This cover keeps rain off the front wheel and drive of a robot that rides an overhead wire; 40 a year. Dimensions run aft from the front axle and up from the wire. It rests on a frame 70 wide, 85 up, with M4 threads 22 either side of the middle at -40 and 190. Seen from the front, a wheel drive on the left, 70 across and centred 35 up, reaches 82 from the middle, and a safety jaw on the same side, at 45 to 50, swings out to 72. A head block stands from -95 forward. Its tongue, 60 wide and 62 to 80 up, reaches aft into the frame to -59, and is bolted from above by four M6, 18 either side of the middle at -81 and -67. A lifting eye with a 25 mm collar stands at 151. A camera shelf hangs on the right face, 60 from the middle, by two M4 at 23 and 43, 43 up, and an antenna on the front by two M3, 45 right of the middle, 16 above and 30 below the wire. The camera's leads come out of the right face at 81, 30 up, and the antenna's between its screws. Wires up to 32 mm enter from below. Two pods lie under the cover, one on each side of the wire. Their tops slope from 49 below the wire, at 60 from the middle, to 53.5 below it at 97, and their front hangers reach 57 from the middle beside the frame, at 51 to 71. From 40 aft both tops are cut away out to 89 from the middle, and the cover has to keep rain out of these openings too. A rear cover laps over its end at 205.

The cover has to wrap a drive on one side only, leave a slot for the wire and carry a camera. Printed PA12 gives that shape without tooling, and 40 a year would not repay a mould.

Walls are 2.5 mm and the roof, which the screws clamp to the frame, is 3 mm. The skirt's slope is thinner, about 2.3 mm at its foot and 1.7 mm where it leaves the neck, which PA12 still prints. A neck 120 mm wide flares into a skirt 194 mm wide, which reaches 8 mm past the openings in the pods' tops and sheds water to the sides. A bulge on the left clears the wheel drive by 1.5 mm. The slot for the wire is 38 mm wide with a round top, and opens toward the hem.

A thin printed wall holds no thread. The camera shelf and antenna therefore screw into heat-set inserts, in bosses on the inside. The eye passes a 28 mm hole, so lifting loads go into the frame and not into the cover.

The part in CadQuery (millimetres):

```python
"""Front hood. x runs to the right as seen from the front, y aft and z up; the front axle lies at y = 45, and the wire at z = 30."""

import math
import cadquery as cq

CLEAR = {2: 2.4, 2.5: 2.9, 3: 3.4, 4: 4.5, 5: 5.5, 6: 6.6, 10: 11}
WIRE_Z = 30  # the conductor rides high in the hood, so that the whole mass hangs deep under it
SHOULDER_Y = 54
SHOULDER_Z = -80
FLANK = 174
POD_SIDES = [(180, 54, 3, 90), (270, 143, 15.5, 14), (0, 480, 3, 18), (90, 48, 6.3, 20), (135, 44, 4, 20)]
THROAT_X = 19
SPINE_W, SPINE_T, SPINE_TOP = 70, 5, 115
HOOD_HALF, HOOD_WALL, HOOD_TOP, HOOD_HEM, HOOD_Y, HOOD_SKIRT, HOOD_BULGE = 60, 2.5, 118, -16, -49.5, 97, (86, 39)
HOOD_KNEES = (-20, 12)  # the skirt's two bends
HEAD_TONGUE_Z = 92  # its underside
HEAD_SCREWS = [(x, y) for x in (-18, 18) for y in (-36, -22)]
EYE_Y = 196
MIDDLE, WHEELBASE = 250, 410
SEAM_Y = MIDDLE - 0.3
WHEEL_Y = MIDDLE - WHEELBASE / 2
WHEEL_RISE = 35
WHEEL_Z = WIRE_Z + WHEEL_RISE
HANGER_Y = 106
PAN_AT = (104, 72, 28)
SHELF_SCREWS = [(y, 73) for y in (PAN_AT[1] - 4, PAN_AT[1] + 16)]
ANTENNA_AT = (45, 58)
ANTENNA_SCREWS = (46, 0)
HOOD_LEAD_AT, HOOD_LEAD_HOLE = (126, 60), 12
HOOD_SCREWS = [(x, y) for x in (-22, 22) for y in (5, MIDDLE - 15)]


def profile(points, radii, plane="XZ", origin=(0, 0, 0)):
    """A closed outline on a plane; radii rounds its corners, in their order (0 leaves one sharp)."""
    outline = cq.Workplane(plane, origin=origin)
    for k, radius in enumerate(radii):
        corner = cq.Vector(*points[k])
        start = corner
        if radius:
            back = (cq.Vector(*points[k - 1]) - corner).normalized()
            ahead = (cq.Vector(*points[(k + 1) % len(points)]) - corner).normalized()
            half = back.getAngle(ahead) / 2
            start = corner + back * (radius / math.tan(half))
            end = corner + ahead * (radius / math.tan(half))
            crest = corner + (back + ahead).normalized() * (radius / math.sin(half) - radius)
        outline = outline.lineTo(start.x, start.y) if k else outline.moveTo(start.x, start.y)
        if radius:
            outline = outline.threePointArc((crest.x, crest.y), (end.x, end.y))
    return outline.close()


def pod_reach(k, x, inset):
    """How far side k of the pod lies from the axis at SHOULDER_Y and SHOULDER_Z."""
    draft = math.radians(POD_SIDES[k][2])
    return POD_SIDES[k][1] + (FLANK - x) * math.tan(draft) - inset / math.cos(draft)


def pod_corner(k, x, inset):
    """y and z where side k meets the next."""
    after = (k + 1) % len(POD_SIDES)
    a, b = math.radians(POD_SIDES[k][0]), math.radians(POD_SIDES[after][0])
    p, q = pod_reach(k, x, inset), pod_reach(after, x, inset)
    return (
        SHOULDER_Y + (p * math.sin(b) - q * math.sin(a)) / math.sin(b - a),
        SHOULDER_Z + (q * math.cos(a) - p * math.cos(b)) / math.sin(b - a),
    )


def pod_form(inset):
    """The right pod's skin, or what lies inset inside it, drawn on past its inner wall, toward the wire."""
    sections = [
        profile(
            [pod_corner(k, x, inset) for k in range(len(POD_SIDES))],
            [side[3] - inset for side in POD_SIDES],
            "YZ",
            (x, 0, 0),
        ).val()
        for x in (10 - inset, FLANK - inset)
    ]
    return cq.Workplane(obj=cq.Solid.makeLoft(sections, True))


def hood_form(inset):
    """The neck over the frame (the spine), the skirt that flares onto the pods, and a bulge over the wheel motor and its jaw."""
    half, low, top = HOOD_HALF - inset, HOOD_HEM - inset, SPINE_TOP if inset else HOOD_TOP
    skirt, hem, (bulge, r), (knee, waist) = HOOD_SKIRT - 1.4 * inset, low - 14, HOOD_BULGE, HOOD_KNEES
    end = SEAM_Y + inset

    start = HOOD_Y + inset
    neck = (
        profile(
            [(-half, low), (half, low), (half, top), (-half, top)],
            (0, 0, 16 - inset, 16 - inset),
            origin=(0, start, 0),
        )
        .extrude(start - end)
        .faces("<Y")
        .edges("not <Z")
        .fillet(6 - inset)
    )

    start = 6 + inset
    flare = profile(
        [(-skirt, hem), (skirt, hem), (skirt, knee), (half, waist), (-half, waist), (-skirt, knee)],
        (0, 0, 8 - inset, 0, 0, 8 - inset),
        origin=(0, start, 0),
    ).extrude(start - end)

    outer, inner, crown = WHEEL_Y - (r - inset), HANGER_Y - inset, WHEEL_Z + r - inset
    cowl = (
        profile(
            [(outer, hem), (inner, hem), (inner, crown), (outer, crown)],
            (0, 0, 20 - inset, r - inset),
            "YZ",
            (-SPINE_W / 2, 0, 0),
        )
        .extrude(-(bulge - inset - SPINE_W / 2))
        .faces("<X")
        .edges("not <Z")
        .fillet(4 - inset)
    )
    return neck.union(flare).union(cowl)


def hood_skin():
    pod = pod_form(-1)
    slot = profile(
        [
            (-THROAT_X - 9, -70),
            (THROAT_X + 9, -70),
            (THROAT_X + 9, HOOD_HEM),
            (THROAT_X, HOOD_HEM + 10),
            (THROAT_X, 45),
            (-THROAT_X, 45),
            (-THROAT_X, HOOD_HEM + 10),
            (-THROAT_X - 9, HOOD_HEM),
        ],
        (0, 0, 0, 10, THROAT_X - 1, THROAT_X - 1, 10, 0),
    ).extrude(600, both=True)
    floor = cq.Workplane(origin=(0, MIDDLE, HOOD_HEM - 30)).box(
        2 * (HOOD_HALF - HOOD_WALL), 2 * MIDDLE + 30, 30, centered=(True, True, False)
    )
    return hood_form(0).cut(hood_form(HOOD_WALL)).cut(pod).cut(pod.mirror("YZ")).cut(slot).cut(floor)


def make_hood():
    hood = hood_skin()
    for d, spots in ((CLEAR[4], HOOD_SCREWS), (12, HEAD_SCREWS), (28, [(0, EYE_Y)])):
        hood = hood.cut(
            cq.Workplane(origin=(0, 0, HOOD_TOP))
            .pushPoints(spots)
            .circle(d / 2)
            .extrude(-(HOOD_TOP - SPINE_TOP + 0.5))
        )
    hood = hood.cut(
        cq.Workplane(origin=(0, HOOD_Y, HEAD_TONGUE_Z - 0.5)).box(
            SPINE_W - 2 * SPINE_T + 0.6,
            12,
            SPINE_TOP - SPINE_T - HEAD_TONGUE_Z + 1,
            centered=(True, True, False),
        )
    )

    antenna_screws = [(ANTENNA_AT[0], z) for z in ANTENNA_SCREWS]
    antenna_lead = (ANTENNA_AT[0], sum(ANTENNA_SCREWS) / 2)
    for plane, origin, d, screws, lead in (
        ("XZ", (0, HOOD_Y, 0), 3, antenna_screws, antenna_lead),
        ("YZ", (HOOD_HALF, 0, 0), 4, SHELF_SCREWS, HOOD_LEAD_AT),
    ):
        # bosses for heat-set inserts
        bosses = (
            cq.Workplane(plane, origin=origin)
            .workplane(offset=-1)
            .pushPoints(screws)
            .circle(d + 2)
            .extrude(-(2 * d + 2))
        )
        bores = (
            cq.Workplane(plane, origin=origin)
            .pushPoints(screws)
            .circle((d + 1) / 2)
            .extrude(-(2 * d + 3))
        )
        lead_hole = (
            cq.Workplane(plane, origin=origin)
            .pushPoints([lead])
            .circle(HOOD_LEAD_HOLE / 2)
            .extrude(-(HOOD_WALL + 1))
        )
        hood = hood.union(bosses).cut(bores).cut(lead_hole)
    return hood


result = make_hood()
```
